- Holds a motor and a rotor shaft in mesh inside the pod of a small quadcopter.
- Datum: rotor axis and the pod floor's underside; heights upward.
- Bearings: two of 3 x 6 x 2 mm on the rotor axis, outer faces at 0 and 24.9 mm. The rotor pushes up on the lower one with 0.8 N.
- Motor: can 8.5 x 20 mm, upright, axis 9.0 mm inboard, underside at 1.0 mm. Its shaft and a 3.7 mm pinion point down. It sheds 1.4 W to air that rises through a 12.2 mm hole in the floor, centred 7.6 mm inboard.
- Gears: module 0.3, so the axes must stay true.
- Shells: holes of 8.2 mm (floor) and 8.5 mm (roof) on the rotor axis. They clamp a 1.2 mm gap from 8.3 to 9.5 mm, with 1.7 mm screws 3.5 mm inboard and 8.2 mm to each side.
- A guard clips round the rotor axis between 9.5 and 15 mm, on 8.2 to 8.3 mm, and pushes with 7 N.
- 200,000 a year.

Small teeth need a steady centre distance, so one piece holds both axes and the shells only clamp it. Glass-filled nylon is stiff and stands the motor's warmth.

An 8 mm tube carries the bearings, one at each end, 22.9 mm apart at their middles. The seats are 5.94 mm for a press fit. The lower bearing sits under a shoulder, which takes the lift. The tube's outside also serves the guard's clip.

The motor stands on a 1 mm shelf with a 4.8 mm hole for the pinion. Six ribs in its sleeve measure 8.41 mm across, so they crush slightly and centre the can; glue fills the gaps between them. The sleeve ends at 15.5 mm, leaving the can's top bare, and its far side is open low down, so cooling air reaches the metal.

A 1.2 mm flange with two ears fills the gap between the shells. The mould parts in this flange, and the pins for the tube's bore meet there.

The model, in CadQuery:

```python
"""Carrier. A tube for the bearings, and a sleeve with a shelf for the motor, on a flange that the shells clamp.
The rotor's axis is the z axis, and -x points inboard. The pod floor's underside, height 0 in the brief, lies at z = 33.5."""

import math
import cadquery as cq

WALL = 1.0
DRAFT = 0.6  # on the outsides of tube and sleeve, the web, the can's bore and the pinion's hole
SHUT_OFF = 3  # draft where steel shuts on steel
PLAY = 0.1  # half of it is added to the can's diameter for the foot of its bore
SEAM_POD = 43
POD_BOTTOM = 33.5
POD_TOP = 58.6
BIG, SMALL, TINY = 1.7, 1.4, 1.2  # tapping screws
CLEAR = {BIG: 1.9, SMALL: 1.6, TINY: 1.5}
POD_SCREW = (-3.5, 8.2)
MODULE = 0.3
GEAR_TEETH = 50
PINION_TEETH = 10
MOTOR_X = -MODULE * (GEAR_TEETH + PINION_TEETH) / 2
MOTOR_D = 8.5
MOTOR_LENGTH = 20
MOTOR_Z = POD_BOTTOM + WALL
BEARING = (3, 6, 2)
MOTOR_RIBS, MOTOR_RIB_D, MOTOR_PRESS, BEARING_PRESS = 6, 1.0, 0.09, 0.06  # crush ribs centre the can, and glue fills the gaps between them
PINION_WAY_D = 4.8
TUBE_D, TUBE_TOP, TUBE_BORE = 8, POD_TOP - 0.2, 4.8
SLEEVE_D, SLEEVE_FOOT, SLEEVE_TOP, WEB_W = 10.6, 38.6, 49, 4.6
SADDLE_ANGLE = 100  # to each side: so much of the sleeve runs on down to the shelf that the can stands on
FLANGE_THICK, FLANGE_D, EAR_D, CARRIER_PARTING = 1.2, 11, 4.0, SEAM_POD - 0.5
LEAD_IN = 0.3
SIDES = (1, -1)


def tan(degrees):
    return math.tan(math.radians(degrees))


def polar(r, degrees):
    return r * math.cos(math.radians(degrees)), r * math.sin(math.radians(degrees))


def peg(at, d, tip, root, draft=DRAFT):
    """An upright cone of diameter d at its tip, which thickens toward its root."""
    wide = d / 2 + abs(root - tip) * tan(draft)
    radii = (wide, d / 2) if root < tip else (d / 2, wide)
    return cq.Solid.makeCone(*radii, abs(root - tip), cq.Vector(*at, min(tip, root)))


def block(at, size, tip, root, draft=DRAFT):
    """An upright block of that size at its tip, which thickens toward its root."""
    grow = 2 * abs(root - tip) * tan(draft)
    return (
        cq.Workplane("XY", origin=(*at, tip))
        .rect(*size)
        .workplane(offset=root - tip)
        .rect(size[0] + grow, size[1] + grow)
        .loft(ruled=True)
    )


def sleeve_opening():
    """Under the sleeve's foot, its far side is open to the cooling air."""
    edge = polar(SLEEVE_D, SADDLE_ANGLE)
    return (
        cq.Workplane("XY", origin=(MOTOR_X, 0, SLEEVE_FOOT))
        .polyline([(0, 0), edge, (-SLEEVE_D, 0), (edge[0], -edge[1])])
        .close()
        .extrude(POD_BOTTOM - SLEEVE_FOOT - 1, taper=-SHUT_OFF)
    )


flange, ears = SEAM_POD - FLANGE_THICK, [(POD_SCREW[0], side * POD_SCREW[1]) for side in SIDES]
edge = [(0, FLANGE_D / 2 - 0.5), (POD_SCREW[0], POD_SCREW[1] - 1), (MOTOR_X, SLEEVE_D / 2 - 0.6)]
seat, bore, low, high, deep = (BEARING[1] - BEARING_PRESS) / 2, TUBE_BORE / 2, POD_BOTTOM, TUBE_TOP, BEARING[2]

carrier = (
    cq.Workplane("XY", origin=(0, 0, flange))
    .circle(FLANGE_D / 2)
    .extrude(FLANGE_THICK)
    .moveTo(POD_SCREW[0], 0)
    .slot2D(2 * POD_SCREW[1] + EAR_D, EAR_D, 90)
    .extrude(FLANGE_THICK)
    .polyline(edge + [(x, -y) for x, y in edge[::-1]])
    .close()
    .extrude(FLANGE_THICK)
    .union(peg((0, 0), TUBE_D, TUBE_TOP, SEAM_POD))
    .union(peg((0, 0), TUBE_D, POD_BOTTOM, flange))
)
for tip in (SLEEVE_TOP, POD_BOTTOM):
    carrier = carrier.union(peg((MOTOR_X, 0), SLEEVE_D, tip, CARRIER_PARTING))
    carrier = carrier.union(block((MOTOR_X / 2, 0), (3, WEB_W), tip, CARRIER_PARTING))

# seats for two MR63 bearings
bearing_seats = (
    cq.Workplane("XZ")
    .polyline([
        (0, low), (seat + 0.2, low), (seat, low + LEAD_IN), (seat, low + deep), (bore + 0.1, low + deep), (bore, CARRIER_PARTING),
        (bore + 0.15, high - deep), (seat, high - deep), (seat, high - LEAD_IN), (seat + 0.2, high), (0, high),
    ])
    .close()
    .revolve(360, (0, 0), (0, 1))
)

# seat for the 8.5 mm can: a drafted bore with straight ribs
ribs = (
    cq.Workplane("XY", origin=(MOTOR_X, 0, MOTOR_Z))
    .polarArray((MOTOR_D - MOTOR_PRESS + MOTOR_RIB_D) / 2, 180 / MOTOR_RIBS, 360, MOTOR_RIBS)
    .circle(MOTOR_RIB_D / 2)
    .extrude(MOTOR_LENGTH)
)
can_seat = cq.Workplane(obj=peg((MOTOR_X, 0), MOTOR_D + PLAY / 2, MOTOR_Z, SLEEVE_TOP)).cut(ribs)
can_lead_in = cq.Solid.makeCone(
    MOTOR_D / 2 - 0.1, MOTOR_D / 2 + 0.3, 2 * LEAD_IN, cq.Vector(MOTOR_X, 0, SLEEVE_TOP - 2 * LEAD_IN)
)

screw_holes = (
    cq.Workplane("XY", origin=(0, 0, flange))
    .pushPoints(ears)
    .circle(CLEAR[BIG] / 2)
    .extrude(FLANGE_THICK)
)

result = (
    carrier
    .cut(bearing_seats)
    .cut(can_seat)
    .cut(sleeve_opening())
    .cut(peg((MOTOR_X, 0), PINION_WAY_D, MOTOR_Z, POD_BOTTOM))
    .cut(can_lead_in)
    .cut(screw_holes)
)
```
